We need the bladed rotor of a turbopump that runs at 75,000 rpm, anticlockwise seen from the inlet, in high vacuum and up to 80 °C. Heights are from the pump's base.

It sits on a Ø9.025 steel seat, z 86 to 104, against a Ø11 collar at z 86; an M8 nut, 13 across flats, presses at z 106. A fixed Ø30 column stands below, up to z 82.5. The casing bore is Ø70, and nothing may rise above z 131.

Ten fixed discs lie between the rows, undersides at z 72 to 101.4 in steps of 4.9, then to 121.8 in steps of 6.8. Their openings are Ø51.8 (lowest three), Ø44.8 (next three) and Ø36.8 (top four). Vanes rise 1.15 mm above the underside on the lower six and 2.05 mm on the others. It must be balanced in two planes. 1,200 a year.

Centrifugal load picks the material. At the longest blades the root sees 2,810 × 7,854² × (0.0346² − 0.018²)/2 = 76 MPa. The bore sees more: even a full disc out to the tips would have 2,810 × 7,854² × (3.33 × 0.0346² + 0.67 × 0.0045²)/4 = 173 MPa there, and the shrink fit alone puts in up to 71,700 × 0.025/9 = 199 MPa at rest. Spin eases the fit, so the two don't add up, and 7075-T6, with about 500 MPa yield, has a reserve of 2.5.

Ten discs leave room for eleven rows. They go from 42° at the inlet, to catch molecules, to 12° at the bottom, to compress, and each blade's upper edge leads. Ø69.2 leaves 0.4 mm at the tips; axial gaps are 0.6 mm or more. The hub steps from Ø51 to Ø44 to Ø36 to follow the openings.

The lower end is a Ø33 bell round the column, and a Ø22 cup lets the nut in. The Ø9 bore gives a 0.025 mm shrink fit. Eight M3 holes at each end take balancing screws.

The blank is turned and the blades are five-axis milled, 0.4 mm thick. The tightest channel is 1.0 mm, so the cutter must be thinner than that.

The part in build123d (millimetres):

```python
"""Rotor."""

import math
from build123d import *

LEAD_R, LEAD_L = 0.3, 0.8  # lead-ins of seats and bores
TIP_R = 34.6
STACK_Z = 72
BLADE_T = 0.4
AXIAL_GAP = 0.7
SHORT, TALL = 4.9, 6.8  # stage pitches
LOWER, MIDDLE, UPPER = (25.5, 12), (22, 12), (18, 24)
STAGES = [LOWER] * 3 + [MIDDLE] * 3 + [UPPER] * 4
SEATS = [STACK_Z + SHORT * min(i, 6) + TALL * max(i - 6, 0) for i in range(11)]
ROW_ANGLES = [12] * 4 + [18] * 3 + [26, 26, 34, 42]
ROW_BLADES = [24] * 4 + [30] * 3 + [34, 34, 40, 40]
ROW_HEIGHTS = [2.1] * 7 + [3, 3, 3, 4.5]
ROW_FEET = [seat - AXIAL_GAP - min(high, 3) for seat, high in zip(SEATS, ROW_HEIGHTS)]
ROW_HUBS = [kind[0] for kind in [LOWER] + STAGES]
ROTOR_TOP = ROW_FEET[-1] + ROW_HEIGHTS[-1]
BELL_R, HUB_Z, HUB_TOP, HUB_BORE, CUP_R = 16.5, 86, 106, 9, 11
TRIM_HOLES, TRIM_TAP, TRIM_PLANES = 8, 4, [(14.5, ROTOR_TOP + 0.5, 0), (21, ROW_FEET[0] - 0.5, 180)]  # radius, height, turn
PITCH = {2.5: 0.45, 3: 0.5, 4: 0.7, 5: 0.8, 8: 1.25}


def turned(profile, *grooves):
    with BuildPart() as piece:
        with BuildSketch(Plane.XZ):
            Polygon(*profile, align=None)
            for groove in grooves:
                Polygon(*groove, align=None, mode=Mode.SUBTRACT)
        revolve(axis=Axis.Z)
    return piece.part


def tapped(d, pitch, deep):
    """A blind tapped hole below z = 0, drilled three pitches deeper."""
    core, floor = (d - pitch) / 2, -deep - 3 * pitch
    return turned([(0, 0), (d / 2, 0), (d / 2, -deep), (core, -deep), (core, floor), (0, floor)])


HUB_MOUTH = [(HUB_BORE / 2, HUB_Z + LEAD_L), (HUB_BORE / 2 + LEAD_R, HUB_Z)]

with BuildPart() as rotor:
    for foot, high, angle, hub, count in zip(ROW_FEET, ROW_HEIGHTS, ROW_ANGLES, ROW_HUBS, ROW_BLADES):
        chord = (high - BLADE_T * math.cos(math.radians(angle))) / math.sin(math.radians(angle))
        with BuildPart(mode=Mode.PRIVATE) as blade:  # its upper edge leads
            with BuildSketch(Plane.YZ.offset(hub - 1)):
                Rectangle(chord, BLADE_T, rotation=angle)
            extrude(amount=TIP_R)
            Cylinder(TIP_R, 2 * high, rotation=(0, 0, 180), mode=Mode.INTERSECT)
        with Locations((0, 0, foot + high / 2)), PolarLocations(0, count, 180 / count):
            add(blade.part)
    steps = [(ROW_HUBS[i + k], ROW_FEET[i] + ROW_HEIGHTS[i] + 0.1) for i in (3, 6) for k in (0, 1)]
    add(turned([(BELL_R, ROW_FEET[0] - 0.5), (ROW_HUBS[0], ROW_FEET[0] - 0.5), *steps, (ROW_HUBS[-1], ROTOR_TOP + 0.5),
                (CUP_R, ROTOR_TOP + 0.5), (CUP_R, HUB_TOP), (HUB_BORE / 2, HUB_TOP), *HUB_MOUTH, (BELL_R, HUB_Z)]))
    for r, z, turn in TRIM_PLANES:  # two balancing planes; the vented trim screws differ from pump to pump and are left out
        with Locations((0, 0, z)), PolarLocations(r, TRIM_HOLES):
            add(Rot(turn, 0, 0) * tapped(3, PITCH[3], TRIM_TAP), mode=Mode.SUBTRACT)

result = rotor.part
```
